Two small servo motors lie across a robot's forearm, and each drives a toothed belt that runs along it. Each motor needs a mount by which a fitter can tension its belt.

Datum: motor axis and the motor's flange face, which is level with the cast seat; x along the belt.
- Motor: pilot 30 mm wide and 2.5 high, four M3 threads on 46 mm at 45°; 520 g.
- Casting: a round seat, 73 mm wide, with M4 threads at y ±29 and a window for the motor between them.
- The motor pulley's flange turns 8 mm above the datum.
- Adjustment: at least 1 mm each way along x.
- Belt pull: about 100 N at 12.5 mm above the datum.
- Dry, under a cover; 4,000 a year.

A flat plate that slides with its motor does the whole job, so it is laser cut from 3 mm DC01 sheet and zinc plated.

Two slots for M4 screws, 7.5 x 4.5 mm, allow 1.7 mm each way along the belt. The screws hold by friction: 2 x 3,000 x 0.15 = 900 N, against 100 N of belt pull.

At 3 mm the plate takes in the 2.5 mm pilot. With button heads of 2.2 mm it ends 2.8 mm under the turning pulley flange. The pilot hole is 30.2 mm. A close fit would gain nothing, since the motor's place is set by belt tension.

The outline is 42 mm along the belt and 70 across, drawn in to a rounded ear at each slot. Those ears stay inside the 73 mm seat at both ends of the adjustment.

The part in OpenSCAD (millimetres):

```openscad
// Wrist motor plate.

$fn = 96;

CLEAR_M3 = 3.4;
CLEAR_M4 = 4.5;

// Servo
pilot = 30;
bolt_circle = 46;
bolt_count = 4;

// Plate
circles = [[16, 16, 5], [0, 28, 7], [-16, 16, 5], [-16, -16, 5], [0, -28, 7], [16, -16, 5]];
thick = 3;
screws = [[0, 29], [0, -29]];
pilot_hole = pilot + 0.2;
bolt_hole = max(CLEAR_M3, 0.72 * thick);
slot_long = CLEAR_M4 + 3;
slot_wide = CLEAR_M4;

// The face inside a band laid round circles (x, y, r).
module outline(circles) {
    hull()
        for (c = circles)
            translate([c[0], c[1]]) circle(c[2]);
}

module slot(long, wide) {
    hull()
        for (way = [1, -1])
            translate([way * (long - wide) / 2, 0]) circle(d = wide);
}

module plate_outline() {
    difference() {
        outline(circles);
        circle(d = pilot_hole);
        for (k = [0 : bolt_count - 1])
            rotate(360 * (k + 0.5) / bolt_count)
                translate([bolt_circle / 2, 0]) circle(d = bolt_hole);
        for (point = screws)
            translate(point) slot(slot_long, slot_wide);
    }
}

linear_extrude(thick) plate_outline();
```
